This wheel carries a corner of a 20 t rail cart at 18 rpm: 77 kN, and up to 2.7 kN m when it is driven. The axle lies 175 mm above the rail. Measured from the wheel's middle plane, the 51 mm rail head begins 27.5 mm inboard, and beside it runs a flange groove 60 mm wide and 35 mm deep. The shaft's seat is 100 mm with a 28 x 16 key, between a shaft collar and a ring whose faces lie 60 mm to each side. Bearing covers stand 78 mm to each side, and the frame begins 205 mm above the axle. Rails are dusty and wet. We need 160 a year, one design for driven and idle corners.

The axle height fixes the tread at 350 mm. It is 90 mm wide and cylindrical. One inboard flange, 20 mm high, starts 33 mm from the middle and leaves 5.5 mm of play to the rail.

With 40 mm of the head bearing, line contact gives about 635 MPa. Mild steel would roll out, so I take 42CrMo4, quenched and tempered to about 340 HB.

At 160 a year a sand-casting pattern pays and saves turning a dished shape from solid. A 30 mm web joins rim and hub; both dishes have 6 degrees of draft and 12 mm fillets. The hub is 120 mm long and fills the space between collar and ring. On the key's 6 mm of height in the hub, 2.7 kN m presses with about 125 MPa, without counting the press fit.

Six 18 mm holes in the web take the studs that clamp the wheel for machining.

The model, in OpenSCAD:

```openscad
// Wheel. Single flange, cylindrical tread, dished on both sides.

$fn = 96;

RAIL_TOP = 20;  // the flanges run this deep in the floor's grooves
WHEEL_R = 175;
WHEEL_KEY = [28, 16, 100, 10, 6.4];
RIM_HALF = 57;
TREAD_W = 90;
RIM_IN = 148;
FLANGE_R = WHEEL_R + RAIL_TOP;
FLANK_ANGLE = 10;
FLANK_FILLET = 4;
FLANK_Z = RIM_HALF - TREAD_W;
RIM_EDGE = 2;
WEB_HOLES = 6;  // they take the studs that hold the wheel while it is machined, and its sling
WEB_HOLE_D = 18;
HUB_HALF = 60;
HUB_R = 78;
WEB_HALF = 15;
DISH_DRAFT = 6;
DISH_FILLET = 12;
WHEEL_SEAT = 100;
BORE_EDGE = 1;

web_r = (HUB_R + RIM_IN) / 2;
eps = 0.1;

module hub_keyway(key, bore, length) {
    translate([0, -key[0] / 2, -length - eps])
        cube([bore / 2 + key[4], key[0], 2 * (length + eps)]);
}

// Section of the upper dish, drawn on past the hub and rim faces.
module dish_section() {
    top = HUB_HALF + 2 * DISH_FILLET;
    t = tan(DISH_DRAFT);
    offset(r = DISH_FILLET) offset(delta = -DISH_FILLET)
        polygon([
            [HUB_R + (HUB_HALF - WEB_HALF) * t, WEB_HALF],
            [RIM_IN - (RIM_HALF - WEB_HALF) * t, WEB_HALF],
            [RIM_IN + (top - RIM_HALF) * t, top],
            [HUB_R - (top - HUB_HALF) * t, top]
        ]);
}

// Half section of the wheel.
module wheel_section() {
    bore = WHEEL_SEAT / 2;
    flank_end = FLANK_Z - (RAIL_TOP - RIM_EDGE) * tan(FLANK_ANGLE);
    difference() {
        offset(r = -FLANK_FILLET) offset(delta = FLANK_FILLET)
            polygon([
                [bore, HUB_HALF - BORE_EDGE],
                [bore + BORE_EDGE, HUB_HALF],
                [web_r, HUB_HALF],
                [web_r, RIM_HALF],
                [WHEEL_R - RIM_EDGE, RIM_HALF],
                [WHEEL_R, RIM_HALF - RIM_EDGE],
                [WHEEL_R, FLANK_Z],
                [FLANGE_R - RIM_EDGE, flank_end],
                [FLANGE_R, flank_end - RIM_EDGE],
                [FLANGE_R, -RIM_HALF + RIM_EDGE],
                [FLANGE_R - RIM_EDGE, -RIM_HALF],
                [web_r, -RIM_HALF],
                [web_r, -HUB_HALF],
                [bore + BORE_EDGE, -HUB_HALF],
                [bore, -HUB_HALF + BORE_EDGE]
            ]);
        dish_section();
        mirror([0, 1]) dish_section();
    }
}

difference() {
    rotate_extrude($fn = 240) wheel_section();
    hub_keyway(WHEEL_KEY, WHEEL_SEAT, HUB_HALF);
    for (k = [0 : WEB_HOLES - 1])
        rotate([0, 0, 30 + 360 * k / WEB_HOLES])
            translate([web_r, 0, 0])
                cylinder(d = WEB_HOLE_D, h = 2 * (WEB_HALF + eps), center = true);
}
```
